A heavy glass lid needs a fixed hinge half on the deck of a benchtop instrument, which also stops the lid at about 109°.

Measure from the middle of the hinge axis, lid closed: x across, y back, z up, in mm.

- Deck: z −25, with M4 threads at x −85, 0 and 85, y 0.
- Lid leaf: 206 long. Its web lies in front of y −10 and reaches down to z −20.
- Pins: one in each leaf end, 7.95 in diameter, with a shoulder 6 beyond the leaf. Each needs at least 1.2 of free travel up and down, because the lid must lie flat on its gasket and sink as vacuum builds.
- Leaf tail, full length: its lower face rises rearward at 37.6°, passes 1.2 above the axis and is flat to 23.5 from it.

Worst load: 38 N at the open lid's lip, 393 from the axis, pushing it against the stop. Expect ethanol wiping and some acid vapour. Build rate is 1,000 a year.

The lid has to float when closed and stop firmly when open. I bend one strip of 5 mm stainless 304 into a base with two ears, so both pin slots and the stop are in one piece. Bare stainless has no coat for the tail to chip.

Each slot is 8.3 wide and 10.7 mm high, which gives a pin almost 1.4 mm up and down but under 0.2 mm fore and aft. 

The tail lands on the base's rear top edge, 8 mm behind the axis and 20 mm below it, which stops the lid at about 109°. An edge at 9 mm would stop it 2.5° sooner. The rear of both bends is cut back 4 mm to clear the tail's ends.

The stop force is 38 × 393 / 21.5 = 695 N, so each ear takes about 350 N. It twists the 14 mm neck beside the bend: 350 × 22.5 / (0.26 × 14 × 5²) = 87 MPa. In 3 mm sheet the neck would yield.

The model, in OpenSCAD:

```openscad
// Hinge bracket. x and y are as in the brief, but z is measured from the bench: the hinge axis is at z = 271.

$fn = 96;

HALF = 175;
TOP = 246;
CLEAR_M4 = 4.5;
HINGE_Z = 271;
LEAF_HALF = 103;
HINGE_SCREWS = [-85, 0, 85];
BRACKET_T = 5;
BRACKET_W = 18;
BEND_RELIEF = [10, 4, 14];
EYE_W = 8.3;
STOP_SETBACK = 1;  // of the bracket's rear edge, so that the open lid leans well past its balance
FLOAT = 1.2;  // of the pins in their slots, each way, so that the glass lies flat on the gasket and follows it under vacuum
EAR_X = LEAF_HALF + 0.5 + BRACKET_T / 2;
EPS = 0.01;

// A trough's outline, open upwards, with rounded bottom corners.
module trough(half, bottom, top, radius) {
    hull() {
        for (s = [-1, 1])
            translate([s * (half - radius), bottom + radius])
                circle(radius);
        translate([-half, bottom + radius])
            square([2 * half, top - bottom - radius]);
    }
}

// The section of the folded sheet.
module folded(thickness, radius) {
    ear_top = HINGE_Z + BRACKET_W;
    difference() {
        trough(EAR_X + thickness / 2, TOP, ear_top, radius + thickness);
        trough(EAR_X - thickness / 2, TOP + thickness, ear_top + 1, radius);
    }
}

// An upright slot, by the distance between its centres and its width.
module slot(centres, width) {
    hull()
        for (s = [-1, 1])
            translate([0, s * centres / 2])
                circle(d = width);
}

module bracket() {
    difference() {
        intersection() {
            rotate([90, 0, 0])
                linear_extrude(BRACKET_W, center = true)
                    folded(BRACKET_T, BRACKET_T);
            rotate([90, 0, 90])
                linear_extrude(2 * HALF, center = true)
                    difference() {
                        translate([0, HINGE_Z - 20])
                            slot(40, BRACKET_W);
                        translate([0, HINGE_Z])
                            slot(2 * FLOAT, EYE_W);
                    }
        }
        for (s = [-1, 1])  // the tail's corners clear the bends
            translate([s * EAR_X, BRACKET_W / 2, TOP])
                cube(2 * BEND_RELIEF, center = true);
        translate([0, BRACKET_W / 2, TOP])
            cube([2 * EAR_X, 2 * STOP_SETBACK, 2 * (BRACKET_T + EPS)], center = true);
        for (x = HINGE_SCREWS)
            translate([x, 0, TOP - EPS])
                cylinder(d = CLEAR_M4, h = BRACKET_T + 2 * EPS);
    }
}

bracket();
```
